Side wall of a robot's rear cover, one on each flank, so 200 a year. One part should serve both sides. Datum: its lower rear corner; x forward, z up.

- Lower edge along the hull's top, z 0. Top edge fits under the deck's sloping shoulder at z 246.8. Both deck and rear panel are 1.5 mm steel and are joined to it for good.
- Front edge at x 694, where a removable hood follows after a 1 mm gap.
- M5 screws into hull lugs at 564.5, 45 and 681.5, 45, and into tabs of the hood at 681.5, 122 and 681.5, 197.
- Lets warm air out near the front edge, about z 166: at least 1,000 mm² open, no gap over 5 mm.
- Hands touch its edges when the cover is lifted.
- Rain, spray and heat.

Nothing here needs depth, so the wall is a flat laser-cut blank of 1.5 mm DC01. It matches the deck and rear panel in thickness and steel, so they weld together cleanly and are powder-coated as one. With no bend and no countersink it can be turned over, and one drawing serves both flanks.

Ten slots in five rows let the air out. Each is 4.5 mm wide and 20 to 40 mm long, and together they open about 1,230 mm². The rows grow towards the middle, and bars between the slots keep the sheet stiff.

The four screw holes are 6.5 mm for M5. The extra play takes up the spread between a welded cover and a welded hull. The front holes lie 12.5 mm from the edge.

The outline and the slots are broken by 0.3 mm for hands and paint. Only the top edge stays square, for its weld to the deck.

The model, in build123d:

```python
"""Cover side, drawn flat in the robot's own measures: x runs forward and y up, and the lower rear corner lies at x -64.5, y 345."""

import math
from functools import cache
from build123d import *

EDGE_BREAK = 0.3  # brushed onto the cut edges that a hand meets, where a piece is too large to tumble
HULL_HALF = 250
HULL_TOP = 345
LUG = 5
COVER_SCREWS = [(500, 390), (617, 390), (704, 390), (892, 390), (1085, 372)]
MONITOR_X = 630
SKIN = 1.5
COVER_REAR = -66
DECK_Z = 602
DECK_HALF = 250
WALL_Y = HULL_HALF + LUG + SKIN
EAVE_Y = 271
BEVEL_DROP = 25
COVER_END = MONITOR_X - 0.5
SEAM_SCREW_X = 617
SEAM_SCREW_Z = (467, 542)
VENT_Z, VENT_ROWS = 511, [(-20, 48), (-10, 70), (0, 88), (10, 70), (20, 48)]
DOWN = (Align.CENTER, Align.CENTER, Align.MAX)


def outline(points, plane=Plane.XY):
    """A sketch through corners (x, y) or (x, y, radius)."""
    spots, runs = [Vector(p[:2]) for p in points], []
    for k, (corner, spot) in enumerate(zip(points, spots)):
        back, on = ((other - spot).normalized() for other in (spots[k - 1], spots[(k + 1) % len(spots)]))
        half, radius = math.radians(back.get_angle(on) / 2), sum(corner[2:])
        leg, crown = radius / math.tan(half), radius / math.sin(half) - radius
        runs.append([spot + back * leg, spot + (back + on).normalized() * crown, spot + on * leg] if radius else [spot])
    edges = []
    for run, following in zip(runs, runs[1:] + runs[:1]):
        edges += [Edge.make_three_point_arc(*run)] if len(run) > 1 else []
        edges.append(Edge.make_line(run[-1], following[0]))
    with BuildSketch(plane) as sketch:
        make_face(edges)
    return sketch.sketch


def slab(points, thickness, plane=Plane.XY, mode=Mode.ADD):
    """Extrudes an outline along its plane's normal."""
    extrude(outline(points, plane), amount=thickness, dir=plane.z_dir, mode=mode)


def drilled(plane, points, diameter, depth):
    """Plain holes that go into the face at plane."""
    with Locations(plane), Locations(*points):
        Cylinder(diameter / 2, depth, align=DOWN, mode=Mode.SUBTRACT)


def break_edges(edges, size):
    """Chamfers cut edges; with a size of 0 they stay square, as the laser leaves them."""
    if size and edges:
        chamfer(edges, size)


def cut_edges(plate, welded=()):
    """The outline and the openings of a flat piece, on both faces, without its round holes and the seam along the welded corners."""
    seam = [(Vector(a) + b) / 2 for a, b in zip(welded, welded[1:])]
    return [edge for edge in plate.edges().filter_by(Plane.XY) if not edge.is_closed and Vector(edge.center().X, edge.center().Y) not in seam]


def under_bevel(y):
    """How far the underside of the shoulder's bevel lies under the deck's top."""
    slope = BEVEL_DROP / (EAVE_Y - DECK_HALF)
    return (y - DECK_HALF) * slope + SKIN * math.hypot(1, slope) + 0.1


def side_openings(way):
    """The half of the vent and the screw holes that lie behind (-1) or ahead of (1) the seam."""
    with BuildSketch() as vent:
        for rise, length in VENT_ROWS:
            with Locations(*[(MONITOR_X + way * (10 + length * part), VENT_Z + rise) for part in (0.25, 0.75)]):
                SlotOverall(length / 2 - 4, 4.5)
    extrude(vent.sketch, amount=SKIN, mode=Mode.SUBTRACT)
    screws = COVER_SCREWS + [(SEAM_SCREW_X, z) for z in SEAM_SCREW_Z]
    drilled(Plane.XY.offset(SKIN), [(x, z) for x, z in screws if (x - MONITOR_X) * way > 0], 6.5, SKIN)


@cache
def make_cover_side(edge=EDGE_BREAK):
    top, rear = DECK_Z - under_bevel(WALL_Y), COVER_REAR + SKIN
    with BuildPart() as side:
        slab([(rear, HULL_TOP), (COVER_END, HULL_TOP), (COVER_END, top), (rear, top)], SKIN)
        side_openings(-1)
        break_edges(cut_edges(side.part, welded=[(COVER_END, top), (rear, top)]), edge)
    return side.part


result = make_cover_side()
```
